Grip for the driven wheels of a 7.8 kg robot mower, on wet grass and slopes of 30%. The part surrounds a polypropylene rim 41 mm wide, 171 mm in diameter at the middle and 170.4 at the edges. The axle runs 100 mm above the ground, and the wheel arch leaves a radius of 101 mm free when the shell is pushed back. Each wheel carries about 26 N and passes 3.5 N m, 4.5 at peak, in both directions. There are two per mower, so 100,000 a year.

TPE moulded straight over the polypropylene rim fuses to it, so no glue or bead is needed. At 4.5 N m the joint carries 53 N over 220 cm², which is next to nothing.

The tread is 5.5 mm thick at the middle. Lugs rise 9 mm from it to the 100 mm rolling radius. They taper from about 7 mm at the tread to 2 at the tip, so they bite into turf and shed clippings.

There are two rows of 24, shifted by half a pitch. On hard paving the wheel then rests on a new lug every 7.5° and bobs by 0.2 mm. With the rows in line it would be 0.7. The mould parts between the rows, each with its own draft.

The model, in CadQuery:

```python
"""Tyre."""

import cadquery as cq

WHEEL_W = 41
WHEEL_R = 100
TREAD_R = 91
RIM_R = 85.5
LUGS = 24


def rim_line():
    return [(RIM_R - 0.3, 0), (RIM_R, WHEEL_W / 2), (RIM_R - 0.3, WHEEL_W)]


lug, mid = [(TREAD_R - 1.5, -4), (WHEEL_R, -1), (WHEEL_R, 1), (TREAD_R - 1.5, 4)], WHEEL_W / 2
part = (
    cq.Workplane("XZ")
    .polyline([*rim_line(), (TREAD_R - 1.4, WHEEL_W), (TREAD_R - 0.4, WHEEL_W - 1), (TREAD_R, mid), (TREAD_R - 0.4, 1), (TREAD_R - 1.4, 0)])
    .close()
    .revolve(360, (0, 0, 0), (0, 1, 0))
)

upper = cq.Workplane("XY", origin=(0, 0, mid)).polyline(lug).close().extrude(WHEEL_W - 1.5 - mid, taper=0.8)
lower = upper.mirror("XY", (0, 0, mid)).rotate((0, 0, 0), (0, 0, 1), 180 / LUGS)
for k in range(LUGS):
    angle = 90 + k * 360 / LUGS
    part = part.union(upper.rotate((0, 0, 0), (0, 0, 1), angle))
    part = part.union(lower.rotate((0, 0, 0), (0, 0, 1), angle))

result = part
```
